This part lifts a battery's plug 20 mm into its socket and locks the pack in, worked by a hand lever.

Datum: the cradle's upright front face, on the plug's centreline, at the lower guide. Positions (across, up), raised:

- Guides: 8 mm shoulder screws at (-31, 0) and (31, 24), 3.5 mm under their heads.
- Plug: 46 wide, 26 to 84 high, M3 screws at (±9, 48).
- Index plunger M10 x 1: its pin enters the cradle at (-72, 8), or 20 lower when free.
- Lever: arms' inner faces at ±52. Its 6 mm pins reach in to ±48, at height 52 and 29.6 out, and swing 2.4 further out at mid-stroke.
- Pack: its front plate starts at height 70, 0.5 behind the datum face, open over ±28. The socket's shell, ±27 wide, starts at 72.

A 200 N tug mustn't free the pack. Indoors; 500 a year.

One plate can do both jobs, because plug and lock move together. I cut it from 3 mm DC01, bend two cheeks and zinc-plate it. Under the 3.5 mm shoulders it keeps 0.5 mm of play.

Two upright slots, 8.5 mm wide with 20 mm between end centres, give the stroke. Two tongues, 16 mm wide, rise to 78 and overlap the pack's front plate by 8 mm. Lowered, they lie 12 mm below it. The gap between them clears the socket's shell.

The cheeks stand 1 mm inside the lever's arms. Their level slots, 6.4 x 11.4 mm, let the lever's pins swing out and back while they lift. An arm on the left carries a weld nut for the plunger.

A 200 N tug at the tongues' tips acts 54 mm above the upper guide: 10.8 N m across 81 mm of plate, or 88 MPa.

The model, in CadQuery:

```python
"""Plug carrier, drawn raised. Slides on two shoulder screws; the lever's pins run in the slots of its cheeks.

The brief's datum lies at (226, -299, 98) here; x runs across, z up and -y outward.
"""

import math
import cadquery as cq

PLATE = 6
GRIP_T = 4
STRAP = 3
WELD_NUT_HOLE = {8: 10.5, 10: 12.5, 12: 14.8}
OUTER_Y = 290
BATTERY_X = 226
BATTERY_Z = 167
WALL_FACE = -OUTER_Y - PLATE
LEVER_AT = (-309, 140)
LEVER_CRANK = 22
LEVER_SWING = 54
LEVER_HALF = 56
DOWEL_FREE = 6.4
PLUG_LIFT = 20
PLUG_GUIDES, PLUG_SCREWS = [(BATTERY_X - 31, 98), (BATTERY_X + 31, 122)], [(BATTERY_X - 9, 146), (BATTERY_X + 9, 146)]
GUIDE_D, GUIDE_PLAY = 8, 0.5
TONGUE, TONGUE_TOP = 16, BATTERY_Z + 9  # two tongues of the plug carrier rise in front of the pack and lock it in
LOCK_AT = (154, 106)


def polar(radius, degrees):
    return radius * math.cos(math.radians(degrees)), radius * math.sin(math.radians(degrees))


def both_halves(half):
    """A closed line from its points on the positive side."""
    return [*half, *[(-u, *rest) for u, *rest in half[::-1]]]


CRADLE_FACE = WALL_FACE - STRAP
CARRIER_FACE = CRADLE_FACE - STRAP
CRANK_AT = (LEVER_AT[0] - polar(LEVER_CRANK, LEVER_SWING / 2)[0], LEVER_AT[1] + polar(LEVER_CRANK, LEVER_SWING / 2)[1])
CHEEK_HALF = LEVER_HALF - GRIP_T - 1

half, low, top = CHEEK_HALF - 2 * STRAP, LOCK_AT[1] - 18, CRANK_AT[1] + 9

# Plate with its two tongues
tongues = both_halves([(half, TONGUE_TOP), (half - TONGUE, TONGUE_TOP), (half - TONGUE, top)])
back = cq.Workplane("XZ", origin=(0, CRADLE_FACE, 0))
carrier = (
    back.polyline([
        (LOCK_AT[0] - 14, low),
        (BATTERY_X + half, low),
        *[(BATTERY_X + x, z) for x, z in tongues],
        (BATTERY_X - half, low + 34),
        (LOCK_AT[0] - 14, low + 34),
    ])
    .close()
    .extrude(STRAP)
    .edges("|Y exc (<X or <Z or >Z)").fillet(3)
    .edges("|Y and (<X or <Z)").fillet(5)
    .edges("|Y and >Z").fillet(4)
)

# Guide slots, screw holes and the lock's weld nut
guides = [(x, z + PLUG_LIFT / 2) for x, z in PLUG_GUIDES]
guide_width = GUIDE_D + GUIDE_PLAY
carrier = (
    carrier
    .cut(back.pushPoints(guides).slot2D(PLUG_LIFT + guide_width, guide_width, 90).extrude(STRAP))
    .cut(back.pushPoints(PLUG_SCREWS).circle(3 / 2).extrude(STRAP))
    .cut(back.pushPoints([LOCK_AT]).circle(WELD_NUT_HOLE[10] / 2).extrude(STRAP))
)

# Cheeks, bent outward from the plate's sides
bend_y = CARRIER_FACE - STRAP
outer, inner = polar(2 * STRAP, 45), polar(STRAP, 45)
cheek = (
    cq.Workplane("XY", origin=(BATTERY_X, 0, top - 18))
    .moveTo(half, CRADLE_FACE)
    .threePointArc((half + outer[0], bend_y + outer[1]), (CHEEK_HALF, bend_y))
    .lineTo(CHEEK_HALF, bend_y - 36)
    .lineTo(CHEEK_HALF - STRAP, bend_y - 36)
    .lineTo(CHEEK_HALF - STRAP, bend_y)
    .threePointArc((half + inner[0], bend_y + inner[1]), (half, CARRIER_FACE))
    .close()
    .extrude(18)
)
carrier = carrier.union(cheek).union(cheek.mirror("YZ", (BATTERY_X, 0, 0)))

# Slots for the lever's pins
pin_slots = (
    cq.Workplane("YZ", origin=(BATTERY_X, 0, 0))
    .center(CRANK_AT[0] - 1.2, CRANK_AT[1])
    .slot2D(5 + DOWEL_FREE, DOWEL_FREE)
    .extrude(CHEEK_HALF, both=True)
)
result = carrier.cut(pin_slots)
```
